A castor wheel must be set up or down by 150 mm on a fixed bracket plate, then clamped. This part is the moving half.

The bracket is 120 wide and 12 thick, with two vertical slots at ±42 mm for M12 screws, put in from the bracket's side with 2.5 mm washers. Heights count from the bracket's lower edge: screw centres can run from 15 to 215, and a stop lug's underside is at 230. On the other side, two 8 mm ribs carry the kingpin's 60 mm sleeve, its axis 78 mm from the bracket's face. In the top position the ribs are at 61 to 69 and 141 to 149. The jack screw's nut is welded on at 200 to 212.

The wheel touches the ground 150 mm beyond the kingpin and pushes up with 4 kN. Mud, water, 160 a year.

The slots decide the screw pattern: 200 mm of room less 150 mm of travel leaves two rows 50 mm apart. In the top position they sit at 165 and 215, and the slider's top edge meets the stop lug at 230.

The wheel tries to pull the lower end off the bracket, so the slider bends at its lower screw row. The moment is 4 kN × 220 mm = 880 N m. Between two 12 mm holes 96 mm of width is left. At 15 mm thickness that gives 245 MPa, under S355's yield; at 12 mm it would be about 380 MPa, and it would bend.

Flat bar, 120 × 15, is just this section, so it is only sawn to 205 mm, drilled and tapped. The four M12 threads go right through and engage over 15 mm, which suits strong clamping screws and saves nuts behind the plate. The ribs and nut are welded on, then all is powder coated but the threads, which are plugged: powder on their flanks would keep the screws out.

The part in FreeCAD (millimetres):

```python
"""Slider, in the top position.

The origin is the middle of its lower edge, 25 above the bracket's lower edge; y runs up, z toward the bracket.
SLIDER_Z and SLIDER_SCREW_Z are heights above the ground, where the bracket's lower edge is at 660.
"""

import FreeCAD as App
import Part
from FreeCAD import Vector

SLOT_X = 42
SLIDER = (120, 205, 15)
SLIDER_Z = 685
SLIDER_SCREW_Z = (825, 875)


def holes(diameter, spots):
    return [Part.makeCylinder(diameter / 2, SLIDER[2], Vector(x, y, 0)) for x, y in spots]


def pair(distance):
    return (-distance / 2, distance / 2)


slider = Part.makeBox(*SLIDER, Vector(-SLIDER[0] / 2, 0, 0))
slider = slider.cut(holes(12, [(x, z - SLIDER_Z) for x in pair(2 * SLOT_X) for z in SLIDER_SCREW_Z]))

result = slider
Part.show(result)
```
